A spring pushes a carbon brush up against a copper track that turns slowly overhead. This part guides both.

Heights are from the top of the insulating carrier in which the part is fixed.

- Carrier: 30 mm bore, 25.4 mm deep, open below.
- Track: its face is at 77.2 mm and moves sideways at up to 1 rpm on 300 mm radius, both ways.
- Brush: 25 mm in diameter and 48 mm long when new; it may wear by 15 mm.
- Spring: 22 mm outside, 18.8 mm inside, 49.6 mm long under a new brush, pushing with 34 N.
- The brush's copper lead, 7 mm thick, leaves downward through the spring and carries all the current.
- Conductive dust and spatter; 160 a year.

The brush must slide freely yet not tilt when the track drags it sideways. A round tube does both, so the holder is turned from brass bar, which machines cleanly and does not rust in the bore.

The bore is 25.2 mm, 0.2 mm over the brush. The mouth stands at 72 mm, 5 mm under the track. A fully worn brush, 33 mm long, is then still guided over 27 mm. The close bore goes 55 mm deep, past the foot of a new brush. Below it a 24 mm pocket holds the spring.

The pocket's floor lies 20.4 mm under the datum, which gives the spring its 49.6 mm. A 17 mm hole in the floor lets the lead out and still supports the whole spring, whose inside is 18.8 mm.

The shank is 30.08 mm, pressed into the carrier's 30 mm bore up to a 34 mm shoulder.

The part in OpenSCAD (millimetres):

```openscad
// Brush holder. Its shoulder is z = 0. It only guides the brush: the current leaves by the shunt, through the hole in its floor.

$fn = 96;

PLATE_25 = 25.4;
EDGE = 1;  // lead-in on pilots and bores
HOLDER_D = 34;
HOLDER_H = 72;  // its mouth stands 5 mm under the contact ring, so that a worn brush is still guided
HOLDER_GUIDE = 55;  // bored so deep for the brush,
SPRING_POCKET = 24;  // and drilled on down for the spring
HOLDER_SEAT = 30;
HOLDER_PRESS = 0.08;  // its shank is pressed into the carrier
HOLDER_FLOOR = 5;
SHUNT_HOLE = 17;
BRUSH_D = 25;
BRUSH_PLAY = 0.2;
CARRIER_T = PLATE_25;

r = HOLDER_D / 2;
bore = (BRUSH_D + BRUSH_PLAY) / 2;
shank = (HOLDER_SEAT + HOLDER_PRESS) / 2;
hole = SHUNT_HOLE / 2;
c = EDGE / 2;
end = -CARRIER_T;
floor = HOLDER_FLOOR - CARRIER_T;
pocket = SPRING_POCKET / 2;
guide = HOLDER_H - HOLDER_GUIDE;

// A piece turned about z from its half section (radius, z).
module revolved(points) {
    rotate_extrude()
        polygon(points);
}

revolved([
    [hole, end],
    [shank - EDGE, end],
    [shank, end + EDGE],
    [shank, 0],
    [r, 0],
    [r, HOLDER_H - c],
    [r - c, HOLDER_H],
    [bore + c, HOLDER_H],
    [bore, HOLDER_H - c],
    [bore, guide],
    [pocket, guide - (bore - pocket)],
    [pocket, floor],
    [hole, floor]
]);
```
